The head of a talking doll turns on this shaft, which itself stands still in the neck.

Heights are above the top of the neck's bolt, on which the shaft rests.

- Below: a square socket of 8.2 mm in the bolt, more than 10 mm deep, takes the twist.
- A hand nut holds the shaft down. Its M20 × 1.5 thread goes over the shaft's foot. Its lip has a 12.5 mm bore and bears down at height 3; the nut ends at 6.
- Two ball bearings, 10 × 19 × 5, have their lower faces at 10 and 17. The head mustn't lift off them.
- A servo points down from above: 25-tooth spline, 5.9 mm across and 3.8 long, with its collar at 25.9.
- Bending 6 N m, twist 2 N m.
- 200 a year.

Everything here is round but the foot and the socket, so the shaft is turned from 304, its 8 mm square milled and the spline socket broached.

The flange is 17.5 × 3 mm. It passes inside the nut's M20 thread and gives the lip a ledge. Above it the shaft is 12 mm, which clears the lip, and its step at 10 mm carries the lower bearing. The journal is 10.01 mm, tight in both bearings. A circlip groove, 9.6 × 1.1, starts at 22, right above the upper one. At the step, bending gives 6,000 / 98 mm³ = 61 MPa, against a yield of 210.

The shaft ends at 25.5, so the servo's collar clears it by 0.4 mm and 3.4 mm of spline engages. The socket is 5 mm deep. Its 5.2 mm pilot hole goes 2 mm deeper, to take the broach's chips.

The model, in build123d:

```python
"""Head shaft."""

from collections import namedtuple
from build123d import *

def make_turned(profile):
    """A round piece from its (radius, z) outline."""
    with BuildPart() as piece:
        with BuildSketch(Plane.XZ):
            Polygon(*profile, align=None)
        revolve(axis=Axis.Z)
    return piece.part


SQUARE = 8
SQUARE_R = 0.5
Servo = namedtuple("Servo", "long wide ears ear pitch across hole up down ahead boss collar spline teeth rise screw")
STANDARD = Servo(40.4, 20, 54.5, 2.5, 49.5, 10, 4.4, 10, 26.7, 10.1, 13, 1.6, 5.9, 25, 3.8, 3)
TOOTH = 0.35
SPLINE_GRIP = 0.015
FLANGE, SHAFT_STEP, JOURNAL, SQUARE_L = (17.5, 3), (12, 10), (10.01, 25.5), 10  # diameter, height above the coupling bolt; the journal is tight in its bearings
CLIP_GROOVE = (9.6, 22, 1.1)


def spline_outline(servo, play=0.0):
    return [tuple(Vector(servo.spline / 2 + play - TOOTH * (k % 2), 0).rotate(Axis.Z, 180 * k / servo.teeth))[:2] for k in range(2 * servo.teeth)]


def shaft_profile():
    """Above the square."""
    (d, high), (step, step_z), (journal, top), (groove, groove_z, wide) = FLANGE, SHAFT_STEP, JOURNAL, CLIP_GROOVE
    return [(0, 0), (d / 2, 0), (d / 2, high), (step / 2, high), (step / 2, step_z), (journal / 2, step_z), (journal / 2, groove_z), (groove / 2, groove_z), (groove / 2, groove_z + wide), (journal / 2, groove_z + wide), (journal / 2, top - 0.5), (journal / 2 - 0.5, top), (0, top)]


SOCKET_DEPTH, SOCKET_PILOT = 5, (5.2, 7)  # the pilot hole goes deeper, to take the chips


def shaft_socket():
    """25-tooth servo spline, turned as the servo lies."""
    return [(y, -x) for x, y in spline_outline(STANDARD, -SPLINE_GRIP)]


with BuildPart() as shaft:
    add(make_turned(shaft_profile()))
    with BuildSketch():
        RectangleRounded(SQUARE, SQUARE, SQUARE_R)
    extrude(amount=-SQUARE_L)
    with BuildSketch(Plane.XY.offset(JOURNAL[1])):
        Polygon(*shaft_socket(), align=None)
    extrude(amount=-SOCKET_DEPTH, mode=Mode.SUBTRACT)
    r, floor = SOCKET_PILOT[0] / 2, JOURNAL[1] - SOCKET_PILOT[1]
    add(make_turned([(0, floor - 0.6 * r), (r, floor), (r, JOURNAL[1]), (0, JOURNAL[1])]), mode=Mode.SUBTRACT)

result = shaft.part
```
